The camera head of a robot's mast pans on a servo. This part joins the servo's horn to the bent arm that carries the head. The origin is on the pan axis at the top of the horn.

- Horn: 20 mm across, bore 7 mm, three M2.5 threads 6 mm deep on a 14 mm circle.
- Below, a fixed round housing, 74 mm across, ends at z = −3.5. Three M2.5 screw heads stand on it, on a 29 mm circle, up to z = −1. Rain and grit should not get into the gap.
- Above, the arm's flat foot is 4 mm thick and covers the middle. It is held by M4 × 8 screws at (−22, ±14) and (18, 0).
- A 3.5 mm cable passes through the axis in a bush of 7 mm.
- The head weighs about 0.6 kg, 120 mm up, and the mast may lean until it is level: 0.7 N·m.
- 40 a year.

With 0.7 N·m to carry, thread depth sets the thickness and not strength. The arm's M4 screws reach 4 mm into the table, so the disc is 5 mm thick. I turn it from 6061 and anodise it.

It is 82 mm across, 8 mm more than the housing below. A skirt of the housing's own 74 mm has to stop above it: even with a slot of only 0.7 mm it does not reach over the housing at all, and with the mast level rain falls straight in. So the skirt, 3 mm wide and 76 mm inside, hangs from the rim down to z = −7.5. It laps the housing by 4 mm with a 1 mm gap all round, which is packed with water-resistant grease.

The arm's foot lies over the servo screws, so their heads are sunk 2.8 mm. That leaves 2.2 mm of metal under each head and 3.8 mm of an M2.5 × 6 screw in the horn. The 7 mm hole in the middle takes the cable's bush.

The model, in FreeCAD:

```python
"""Pan table."""

import math
import FreeCAD as App
import Part
from FreeCAD import Vector

HORN_PCD = 14
TABLE_D, SKIRT_BORE, SKIRT_Z = 82, 76, -7.5  # the skirt laps the 74 housing by 4, and the gap is packed with grease
TABLE_T = 7
TABLE_SCREW = 14
CLEAR = {2: 2.4, 2.5: 2.9, 3: 3.4, 4: 4.5, 5: 5.5, 6: 6.6}
CAP_HEAD = {2: 3.8, 2.5: 4.5, 3: 5.5, 4: 7, 5: 8.5, 6: 10}
Z = Vector(0, 0, 1)


def polar(r, angle):
    return r * math.cos(math.radians(angle)), r * math.sin(math.radians(angle))


def circle_of(pcd, count, z, start=0):
    return [(*polar(pcd / 2, start + 360 * k / count), z) for k in range(count)]


def level(spots, z):
    return [(p[0], p[1], z) for p in spots]


def turned(*outline):
    """Revolves an outline of (diameter, z) about z; a third number chamfers that corner."""
    spots, points = [Vector(c[0] / 2, 0, c[1]) for c in outline], []
    for k, c in enumerate(outline):
        beside = (spots[k - 1], spots[(k + 1) % len(spots)])
        points += [spots[k] + (b - spots[k]).normalize() * c[2] for b in beside] if len(c) > 2 else [spots[k]]
    profile = Part.Face(Part.makePolygon(points + [points[0]]))
    return profile.revolve(Vector(0, 0, 0), Z, 360)


def drill(shape, spots, way, d, depth):
    """Holes in a face that looks along way."""
    return shape.cut([Part.makeCylinder(d / 2, depth, Vector(*p), way * -1) for p in spots])


def counterbore(shape, spots, way, m, depth, sunk):
    shape = drill(shape, spots, way, CLEAR[m], depth)
    return drill(shape, spots, way, CAP_HEAD[m] + 0.5, sunk)


TABLE_SCREWS = [(x, s * TABLE_SCREW) for x, s in ((-22, -1), (-22, 1), (18, 0))]

table = turned((7, 0), (SKIRT_BORE, 0), (SKIRT_BORE, SKIRT_Z), (TABLE_D, SKIRT_Z, 0.4), (TABLE_D, TABLE_T - 2, 1), (7, TABLE_T - 2))
table = counterbore(table, circle_of(HORN_PCD, 3, TABLE_T - 2), Z, 2.5, TABLE_T, 2.8)
table = drill(table, level(TABLE_SCREWS, TABLE_T - 2), Z, 4, TABLE_T - 2)

result = table
Part.show(result)
```
